A steered drive wheel hangs under a fixed flange on one row of balls, and this is the inner ring. It turns with the gearbox, endlessly and slowly.

Datum: the gearbox deck, z = 0. The deck has a 57.96 mm pilot, 5 mm high, and eight M8 threads on a 140 mm circle, 29° apart from -101.5° to 101.5°. A breather 15 mm across stands at x = -66, up to z = 10.5. There are 58 balls of 10 mm on a 190 mm circle at z = 14, in four-point contact. The flange's bore is 192 mm and its underside is at z = 7; a lip seal of 188 mm bore must sit below it.

The wheel pushes up with 14.7 kN. A hard stop adds 4.2 kN sideways at the floor, 279 mm below the deck. Fixed parts above begin at z = 22, and at z = 10.5 within 39 mm of the axis. Make 600 a year, for dusty warehouses.

The worst ball sets the material. The stop tilts the ring with 4.2 kN × 293 mm, about 1.2 kN m; with the wheel load and the sideways force, that ball presses with over 1 kN. The ring is therefore 42CrMo4 with an induction-hardened, ground race. Forging gives the blank its recess and centre hole, so little steel is cut away.

The race is a gothic arch, so each ball touches at 45° and one row takes thrust both ways and tilt. The rim is 188 mm outside, 2 mm clear of the flange all round, and 20.5 mm high. Behind the race almost 6 mm of wall remain.

The web is 8 mm thick and leaves the M8 heads sunk inside the rim. The 58 mm bore centres on the pilot and is turned together with the race. A foot of 197 mm, 3.5 mm high, carries the seal. A 20 mm hole clears the breather.

The model, in FreeCAD:

```python
"""Swivel ring."""

import math
import FreeCAD as App
import Part
from FreeCAD import Vector

CLEARANCE = {3: 3.4, 4: 4.5, 5: 5.5, 6: 6.6, 8: 9}
RING_Z = 279
RING_PILOT_D = 58
BREATHER_AT = (-66, 0)
BREATHER_ROOM_D = 20
RING_FOOT_D, RING_FOOT_H = 197, 3.5
RACE_D = 190
RACE_Z = 293
BALL_D = 10
RACE_GAP = 2
RACE_ARC_R = 5.2
RACE_PLAY = 0.015
RING_H, RING_WEB_T, RING_RIM_D, RING_PCD, RING_SCREWS, RING_STEP = 20.5, 8, 168, 140, 8, 29


def polar(r, degrees):
    return r * math.cos(math.radians(degrees)), r * math.sin(math.radians(degrees))


def bolt_circle(pcd, count, first=0, step=None):
    return [polar(pcd / 2, first + k * (step or 360 / count)) for k in range(count)]


def trace(points):
    """The lines (a, b) and arcs (a, middle, b) of a closed outline. A corner may end in "C", size (a chamfer) or "R", size (a radius)."""
    stops = []
    for before, point, after in zip(points[-1:] + points[:-1], points, points[1:] + points[:1]):
        here = complex(*point[:2])
        if len(point) == 2:
            stops.append([here])
            continue
        back, on = ((complex(*p[:2]) - here) / abs(complex(*p[:2]) - here) for p in (before, after))
        half = math.acos((back / on).real) / 2
        if point[2] == "C":
            stops.append([here + back * point[3], here + on * point[3]])
        else:
            reach, crown = point[3] / math.tan(half), point[3] / math.sin(half) - point[3]
            stops.append([here + back * reach, here + (back + on) / abs(back + on) * crown, here + on * reach])
    runs = [run for stop, after in zip(stops, stops[1:] + stops[:1]) for run in (stop, [stop[-1], after[0]]) if abs(run[0] - run[-1]) > 1e-6]
    return [[(p.real, p.imag) for p in run] for run in runs]


def sketch(runs):
    """A face in the XZ plane, within lines (a, b) and arcs (a, middle, b)."""
    edges = []
    for run in runs:
        ends = [Vector(x, 0, z) for x, z in run]
        curve = Part.LineSegment(*ends) if len(ends) == 2 else Part.Arc(*ends)
        edges.append(curve.toShape())
    return Part.Face(Part.Wire(edges))


def half_section(points):
    """(radius, z) points, to be revolved about Z."""
    return sketch(trace(points))


RING_PLACES = bolt_circle(RING_PCD, RING_SCREWS, -RING_STEP * (RING_SCREWS - 1) / 2, RING_STEP)


def race_arcs():
    """The track about a ball's centre: a gothic arch in each ring, which the ball touches at 45 degrees."""
    off = (RACE_ARC_R - BALL_D / 2 - RACE_PLAY) / math.sqrt(2)
    apex = math.sqrt(RACE_ARC_R**2 - off**2) - off
    return [[polar(apex, a), polar(BALL_D / 2 + RACE_PLAY, a + 45), polar(apex, a + 90)] for a in (-90, 0, 90, 180)]


def race_section(z):
    return sketch(race_arcs()).translated(Vector(RACE_D / 2, 0, z))


def swivel_ring_outline():
    """From its underside, without the race."""
    rim = (RACE_D - RACE_GAP) / 2
    return [(RING_PILOT_D / 2, 0, "C", 0.7), (RING_FOOT_D / 2, 0, "C", 0.5), (RING_FOOT_D / 2, RING_FOOT_H, "C", 0.5), (rim, RING_FOOT_H, "R", 0.5), (rim, RING_H, "C", 0.5), (RING_RIM_D / 2, RING_H, "C", 1),
            (RING_RIM_D / 2, RING_WEB_T, "R", 3), (RING_PILOT_D / 2, RING_WEB_T, "C", 0.5)]


def revolved(face):
    return face.revolve(Vector(0, 0, 0), Vector(0, 0, 1), 360)


def hole(x, y, d):
    return Part.makeCylinder(d / 2, RING_H + 2, Vector(x, y, -1))


ring = revolved(half_section(swivel_ring_outline()))
ring = ring.cut(revolved(race_section(RACE_Z - RING_Z)))
for x, y in RING_PLACES:
    ring = ring.cut(hole(x, y, CLEARANCE[8]))
ring = ring.cut(hole(*BREATHER_AT, BREATHER_ROOM_D))

result = ring
Part.show(result)
```
